- Seals the joint between a drone body's rim and its lid against rain, spray and rinsing water. There is no standing pressure.
- The rim is a flat ledge 2.5 mm wide. From the body's centre its outer edge runs through (158, 30), (128, 54), (110, 119) and (44, 157), mirrored in both axes, with 6 mm corner radii.
- An upright lip 5 mm high bounds the ledge on the inside.
- The lid's edge is 1.5 mm wide and flush with the ledge's outer edge. Hard stops hold it 1.2 mm above the ledge.
- The lid comes off for service, and the seal must survive that many times.
- Sunlight, heat and farm chemicals reach the joint.
- Yearly need: 3,000.

The gap is fixed at 1.2 mm, so the thickness decides the squeeze. Silicone sheet of 1.6 mm is pressed by 0.4 mm, a quarter. Silicone recovers well after long compression and stands sun and heat.

The ring fills the ledge from the lip to 0.2 mm inside the outer edge, which makes it 2.3 mm wide. The lip locates it, so it needs no glue and lifts out for cleaning. The lid's edge bears on 1.3 mm of that width. This is narrow, but enough against splashes.

It is one closed loop without a joint. A strip this narrow would deform between the blades of a steel-rule die, so it is cut by laser.

The part in FreeCAD (millimetres):

```python
"""Canopy gasket."""

import FreeCAD as App
import Part
from FreeCAD import Vector
import math

QUARTER = [(158, 30), (128, 54), (110, 119), (44, 157)]
CORNER_R = 6
LEDGE_W = 2.5
GASKET_T = 1.6


def outline(points, radius):
    points = [Vector(x, y, 0) for x, y in points]
    corners = []
    for i, p in enumerate(points):
        to_last = (points[i - 1] - p).normalize()
        to_next = (points[(i + 1) % len(points)] - p).normalize()
        half_angle = to_last.getAngle(to_next) / 2
        setback = radius / math.tan(half_angle)
        middle = (to_last + to_next).normalize() * (radius / math.sin(half_angle) - radius)
        corners.append((p + to_last * setback, p + middle, p + to_next * setback))

    edges = []
    for i, (start, middle, end) in enumerate(corners):
        edges.append(Part.LineSegment(corners[i - 1][2], start).toShape())
        edges.append(Part.Arc(start, middle, end).toShape())
    return Part.Face(Part.Wire(edges))


def plan(inset=0):
    """The body's outline from above, moved inward."""
    half = [(x, -y) for x, y in QUARTER[::-1]] + QUARTER
    face = outline(half + [(-x, -y) for x, y in half], CORNER_R)
    return face.makeOffset2D(-inset) if inset else face


gasket = plan(0.2).extrude(Vector(0, 0, GASKET_T))
gasket = gasket.cut(plan(LEDGE_W).extrude(Vector(0, 0, GASKET_T)))

result = gasket
Part.show(result)
```
